Design the propeller that lifts when it turns clockwise, seen from above, for a 50 g craft with four rotors. Two of the four turn this way, so we need 200,000 a year.

It goes straight on a motor shaft, 0.8 mm round and plain, which stands 8 mm above the motor's top face. The housing round the motor rises 0.8 mm above that face. A guard rod passes 35.3 mm from the shaft's axis at its nearest; keep 5 mm away from it.

Each rotor lifts 12.5 g in a hover at about 18,000 rpm and should reach 20 g. Full speed on a fresh battery is 25,500 rpm. It has to stay on without glue, and a user must be able to replace it by hand. Blades will hit furniture.

Blades that strike furniture should bend and recover, so I mould the propeller in polypropylene. Two blades, 58 mm across, use the room inside the guard. They do not overlap in plan, so a two-part mould releases them.

The blade angle falls from 30° near the boss to 10° at the tip, because the tip moves faster. The blade is widest, 8.2 mm, between 15 and 20 mm out. At 25,500 rpm a blade pulls with about 15 N on a root of 2.65 mm²: 5.7 MPa, which the plastic bears.

The bore is a 0.7 mm square. The round shaft bites into its four flats by 0.1 mm across, and the displaced plastic has the corners to go to. It grips over 3.5 mm above a short lead-in. The boss starts 4 mm above the motor's face, clear of the housing.

CAD program (FreeCAD, mm):

```python
"""Left propeller. hand 1 lifts when it turns anticlockwise seen from above, -1 when it turns clockwise.

Z = 0 lies 7 mm above the motor's top face. MOTOR_TOP and PROP_Z are heights above a plane 2 mm below that face.
"""

import FreeCAD as App
import Part
from FreeCAD import Vector
from math import radians, tan

SHAFT_D = 0.8
SHAFT_L = 8
MOTOR_TOP = 2
BLADE = [(1.2, 2.4, 30, 1.2), (5, 4.6, 30, 1.1), (10, 7, 25, 1), (15, 8.2, 19, 1), (20, 8.2, 15, 0.9), (25, 7.3, 12, 0.9), (28, 6.2, 11, 0.8), (29, 4.6, 10, 0.7)]
BLADE_EDGE, PROP_Z = 0.5, 9
BOSS_D, BOSS_BELOW, BOSS_ABOVE, PROP_BORE = 3.8, 3, 2.2, 0.7


def prop_bore():
    """Square, with a lead-in: the 0.8 mm motor shaft bites four flats, and what it displaces goes to the corners"""
    lead_in = Part.makeCone(SHAFT_D - 0.1, PROP_BORE / 2 - 0.05, 0.5, Vector(0, 0, -BOSS_BELOW))
    square = Part.makeBox(
        PROP_BORE,
        PROP_BORE,
        MOTOR_TOP + SHAFT_L - PROP_Z + BOSS_BELOW,
        Vector(-PROP_BORE / 2, -PROP_BORE / 2, -BOSS_BELOW),
    )
    return square.fuse(lead_in)


hand = -1

sections = []
for r, width, angle, thick in BLADE:
    y, z = hand * width / 2, width / 2 * tan(radians(angle))
    a = Vector(r, -y, BLADE_EDGE / 2 - z)
    b = Vector(r, -y, -BLADE_EDGE / 2 - z)
    c = Vector(r, y, z - BLADE_EDGE / 2)
    d = Vector(r, y, z + BLADE_EDGE / 2)
    top = Vector(r, 0, thick - BLADE_EDGE / 2)
    section = Part.Wire([
        Part.makeLine(a, b),
        Part.makeLine(b, c),
        Part.makeLine(c, d),
        Part.Arc(d, top, a).toShape(),
    ])
    sections.append(section)
blade = Part.makeLoft(sections, True, False, False, 8)  # solid, not ruled, not closed, degree up to 8

r = BOSS_D / 2
profile = [(0, -BOSS_BELOW), (r - 0.3, -BOSS_BELOW), (r, -1.2), (r, 1.2), (r - 0.6, BOSS_ABOVE), (0, BOSS_ABOVE), (0, -BOSS_BELOW)]
boss = Part.Face(Part.makePolygon([Vector(x, 0, z) for x, z in profile]))
boss = boss.revolve(Vector(0, 0, 0), Vector(0, 0, 1), 360)
top_edge = max(boss.Edges, key=lambda edge: edge.CenterOfMass.z)
boss = boss.makeFillet(0.8, [top_edge])

propeller = (
    boss.fuse(blade)
    .fuse(blade.rotated(Vector(0, 0, 0), Vector(0, 0, 1), 180))
    .cut(prop_bore())
    .removeSplitter()
)

result = propeller
Part.show(result)
```
